- Three tenants' meter sockets stand one above another in an outdoor cabinet. This part separates two neighbours, so that a hand or tool at one socket doesn't slip into the next.
- Depths run from the covers' outer face, heights from the part's underside.
- It sits between two earthed steel walls, 188 mm apart. Each has 5.5 mm holes 30 and 50 mm deep, 11.5 mm up, reached from outside.
- The cover in front has its inner face 1.5 mm deep. A rain trough ends 3.2 mm below the underside.
- Up to two AWG 14 wires climb the right wall, 75 mm deep and 6.5 mm off it, tied to small bridges in the wall.
- Live parts: 31 mm below the underside, 42 mm above it, and stud heads from 136 mm deep. Keep 12.7 mm from all of them.
- Two per cabinet: 6,000 a year.

This is a shelf that must part one socket from the next, yet let wires past and stay clear of live bars behind. I stamp it from 1.5 mm galvanised steel in a progressive die, which also forms the four tapped collars, and powder coat it. The collars are plugged for the coating, because powder would jam their threads and insulate the shelf. One screw needs a toothed washer under its head, which bites through the wall's own coat and so earths the shelf.

Rims 20 mm high run along the front and both sides. The front one stands 3 mm behind the cover. The side rims hold two M5 collars each, so the screws go in from outside the walls. Their tops end 22 mm below the next live parts.

The side rims stop 62 mm deep, ahead of the wires at 75 mm. From there the plate narrows to 144 mm, which leaves a 22 mm notch at each wall; the wires climb through the right one, 15.5 mm from the plate's edge. The formed piece is tumbled before it is coated, because a burr could cut their insulation.

The plate ends 110 mm deep, 26 mm short of the live stud heads.

CAD program (build123d, mm):

```python
"""Socket divider. Parts two tenants' sockets. It ends short of the risers, and the neutral wires pass in a notch."""

from itertools import pairwise
from build123d import *

SIDES = (-1, 1)
SHEET = 1.5  # 16 gauge; inside bend radii are one thickness
BEND = 2 * SHEET  # outside radius
COLLAR = 1.4  # height of extruded, tapped holes: 3.6 turns of M5, which bear 1.9 kN
SEAM_LEFT = 210
SEAM_RIGHT = 411
GUTTER_IN = 6.5
COLUMN_HALF = (SEAM_RIGHT - SEAM_LEFT) / 2 - GUTTER_IN
END_RIM = 20
END_FRONT = 4.5
END_SCREW_H = 11.5
DIVIDER_REAR, DIVIDER_RIM_END, DIVIDER_NOTCH, DIVIDER_SCREW_Y = 110, 62, 22, (30, 50)
CUT = Mode.SUBTRACT


def bent(*points, t=SHEET, r=None):
    """Section of bent sheet: one face follows the points, the metal lies to their left."""
    r = r or t
    near = [Vector(p) for p in points]
    ways = [(b - a).normalized() for a, b in pairwise(near)]
    lefts = [Vector(-w.Y, w.X) for w in ways]
    far = [p + (a + b) * (t / (1 + a.dot(b))) for p, a, b in zip(near, [lefts[0], *lefts], [*lefts, lefts[-1]])]
    with BuildSketch() as section:
        Polygon(*near, *reversed(far), align=None)
        for k, (a, b) in enumerate(pairwise(ways), 1):
            outer, inner = (near[k], far[k]) if a.cross(b).Z > 0 else (far[k], near[k])
            fillet(section.vertices().sort_by_distance(outer)[0], r + t)
            fillet(section.vertices().sort_by_distance(inner)[0], r)
    return section.sketch


def field(x0, x1, y0, y1, r=0):
    """A rectangle by its edges."""
    with BuildSketch() as shape:
        with Locations(((x0 + x1) / 2, (y0 + y1) / 2)):
            Rectangle(abs(x1 - x0), abs(y1 - y0))
        if r:
            fillet(shape.vertices(), r)
    return shape.sketch


def discs(spots, d):
    with BuildSketch() as shape:
        with Locations(*spots):
            Circle(d / 2)
    return shape.sketch


def along_x(sketch, x0, x1, mode=Mode.ADD):
    """Extrudes a sketch drawn in (y, z)."""
    extrude(Plane.YZ.offset(x0) * sketch, amount=x1 - x0, dir=(1, 0, 0), mode=mode)


def along_y(sketch, y0, y1, mode=Mode.ADD):
    """Extrudes a sketch drawn in (x, z)."""
    extrude(Plane.XZ.offset(-y0) * sketch, amount=y1 - y0, dir=(0, 1, 0), mode=mode)


def along_z(sketch, z0, z1, mode=Mode.ADD, draft=0):
    """Extrudes a sketch drawn in (x, y); with draft it narrows from z0 to z1."""
    faces = [face if z1 > z0 else -face for face in (Plane.XY.offset(z0) * sketch).faces()]
    extrude(faces, amount=abs(z1 - z0), taper=draft, mode=mode)


def collars(along, spots, d, face, far, height=COLLAR):
    """Extruded, tapped holes: the screw enters at face, the collar stands on the far side of the sheet."""
    end = far + (height if far > face else -height)
    along(discs(spots, d + abs(far - face)), far, end)
    along(discs(spots, d), face, end, CUT)


def partition(rear, screws):
    """A tray across the meter column, with tapped collars in its side rims."""
    half, relief = COLUMN_HALF, BEND + 1
    along_x(bent((END_FRONT, END_RIM), (END_FRONT, 0), (rear, 0)), relief - half, half - relief)
    along_y(bent((-half, END_RIM), (-half, 0), (half, 0), (half, END_RIM)), END_FRONT + relief, rear)
    for i in SIDES:
        collars(along_x, [(y, END_SCREW_H) for y in screws], 5, i * half, i * (half - SHEET))


with BuildPart() as divider:
    partition(DIVIDER_RIM_END, DIVIDER_SCREW_Y)
    along_z(field(DIVIDER_NOTCH - COLUMN_HALF, COLUMN_HALF - DIVIDER_NOTCH, DIVIDER_RIM_END, DIVIDER_REAR), 0, SHEET)

result = divider.part
```
